This is the lowest cross member at each end of a welded vehicle frame, 40 a year.

Requirements, from the middle of its length and its underside, which is 30 mm above the floor:

- At both ends it meets a corner member, 50.8 mm wide and 25.4 mm high, that runs off at 45 degrees. The outer faces meet at x = ±576.6.
- Posts 50.8 mm square stand on it at x = ±410.
- The edge of a floor plate lies on its inner 22 mm. That floor carries up to 30 kg, half of it on this member.
- A 3.4 mm skin covers its outer face. At the front, two blind rivet nuts of 7 mm diameter pass through the skin at x = ±268, 13 mm up. They reach 6.6 mm behind it and bulge when set.
- Front and rear should be the same piece.
- Once fitted, it is never taken out.

The corner members set the outside section, so a 50.8 x 25.4 mm box tube makes a flush joint. It is S355 with a 3.2 mm wall. Half of the 30 kg at the middle of the 820 mm between posts gives only about 10 MPa, so the wall is ample for this load.

A 45 degree corner is split evenly with a 22.5 degree mitre on each end. The long side, 1,153 mm, faces outward. The tube is sawn, which needs no tooling.

The rivet nuts would foul the outer wall, so it has two 10 mm holes at x = ±268. They leave 1.5 mm round each nut for the bulge. Only the outer wall is drilled. The rear sill has the same holes, hidden behind its skin, so there is one piece to saw and stock.

The part in CadQuery (millimetres):

```python
"""End sill. The origin is on the tube's axis, at the middle of its length: the underside is at z = -12.7, and the outer face looks toward -y."""

import math
import cadquery as cq

WIDTH = 1500
CORNER = 170  # leg of each corner chamfer
CLEARANCE = 30
SKIN = 3.42
TUBE = 50.8
FLAT_TUBE = 25.4
WALL = 3.2
IN_X = WIDTH / 2 - SKIN
END_RUN = 2 * (IN_X - CORNER)
MITRE = 22.5
SILL_TOP = CLEARANCE + FLAT_TUBE
VENT = 10
BEZEL_SCREWS = [(x, z) for x in (-268, 268) for z in (43, 282)]


def box_tube(w, h, length, mitres=(0, 0), wall=WALL):
    """Box section along x, w wide and h high; each end's cut passes through the axis and moves by tan(mitre) * y."""
    lean = [math.tan(math.radians(m)) * w for m in mitres]
    bore = (
        cq.Workplane("XY")
        .box(length + 2 * w, w - 2 * wall, h - 2 * wall)
        .edges("|X")
        .fillet(wall)
    )
    plan = (
        cq.Workplane("XY")
        .polyline([
            (-length / 2 - lean[0], -w),
            (length / 2 - lean[1], -w),
            (length / 2 + lean[1], w),
            (-length / 2 + lean[0], w),
        ])
        .close()
        .extrude(h, both=True)
    )
    return (
        cq.Workplane("XY")
        .box(length + 2 * w, w, h)
        .edges("|X")
        .fillet(2 * wall)
        .cut(bore)
        .intersect(plan)
    )


MITRED, MITRE_LOSS = (MITRE, -MITRE), TUBE * math.tan(math.radians(MITRE))  # the long side of a mitred rail faces -y

# room for the rivet nuts in the front skin
vents = (
    cq.Workplane("XZ")
    .pushPoints([(x, z - CLEARANCE - FLAT_TUBE / 2) for x, z in BEZEL_SCREWS if z < SILL_TOP])
    .circle(VENT / 2)
    .extrude(TUBE)
)

result = box_tube(TUBE, FLAT_TUBE, END_RUN - MITRE_LOSS, MITRED).cut(vents)
```
